A small propane pilot lights our cutting torch, and this is the piece that mixes gas with air. Propane at 1 bar comes from a valve above, whose compression fitting grips 12 mm of a 10 mm tube. The mixture leaves below through a tube 10 mm outside and 7 mm inside.

The jet is bought: M5 thread 4 mm long, hexagon 6 mm across flats, with its 0.3 mm mouth 4 mm from the thread's seat. It passes 0.03 g/s, about 1.3 kW of flame, and should be replaceable when it clogs. It must draw its own air.

Valve and tube are in line and upright. The tube must come off for cleaning. Heat and spatter are normal there. Eighty a year.

Everything lies on one axis, so the part is turned from C360 brass bar, 18 mm across and 52 mm long overall. Brass cuts cleanly and takes the small threads well.

The top is a 10 mm spigot, 16 mm long, which the valve's fitting grips like a tube. A 4.2 mm bore leads down to the M5 thread. The jet goes in from below, through a chamber of 9 mm that clears its 6.9 mm corners.

The jet's mouth ends 11 mm above the tube. One 5 mm cross hole, drilled through both walls, is centred 8 mm above the tube. Its two openings lie just below the mouth, where the jet pulls air in.

The tube enters a 10.1 mm socket 13 mm deep, stops against the narrower chamber and is held by an M4 set screw. Loosening it frees the tube and opens the way to the jet.

CAD program (CadQuery, mm):

```python
"""Pilot mixer."""

import cadquery as cq

PILOT_D = 10
MIXER_D, MIXER_SEAT, MIXER_L, MIXER_SPIGOT_L = 18, 13, 23, 16  # from the tube's top
MIXER_ROOM = (9, 15)
AIR_HOLE = 5
AIR_HOLE_Z = 8


def turned(profile):
    """A closed profile of (diameter, z), revolved about z."""
    points = [(d / 2, z) for d, z in profile]
    return cq.Workplane("XZ").polyline(points).close().revolve(360, (0, 0, 0), (0, 1, 0))


def rod(diameter, length):
    return cq.Workplane("XY").circle(diameter / 2).extrude(length)


def make_pilot_mixer():
    """The jet blows down the tube and draws air in through two holes."""
    top = MIXER_L + MIXER_SPIGOT_L
    air_holes = (
        cq.Workplane("YZ", origin=(0, 0, AIR_HOLE_Z))
        .circle(AIR_HOLE / 2)
        .extrude(MIXER_D, both=True)
    )
    screw_hole = cq.Workplane("XZ", origin=(0, 0, -MIXER_SEAT / 2)).circle(4 / 2).extrude(MIXER_D)
    return (
        turned([
            (0, -MIXER_SEAT),
            (MIXER_D, -MIXER_SEAT),
            (MIXER_D, MIXER_L - 2),
            (MIXER_D - 4, MIXER_L),
            (PILOT_D, MIXER_L),
            (PILOT_D, top - 0.5),
            (PILOT_D - 1, top),
            (0, top),
        ])
        .cut(rod(PILOT_D + 0.1, -MIXER_SEAT))
        .cut(rod(*MIXER_ROOM))
        .cut(rod(5, MIXER_L))
        .cut(rod(4.2, top))
        .cut(air_holes)
        .cut(screw_hole)
    )


result = make_pilot_mixer()
```
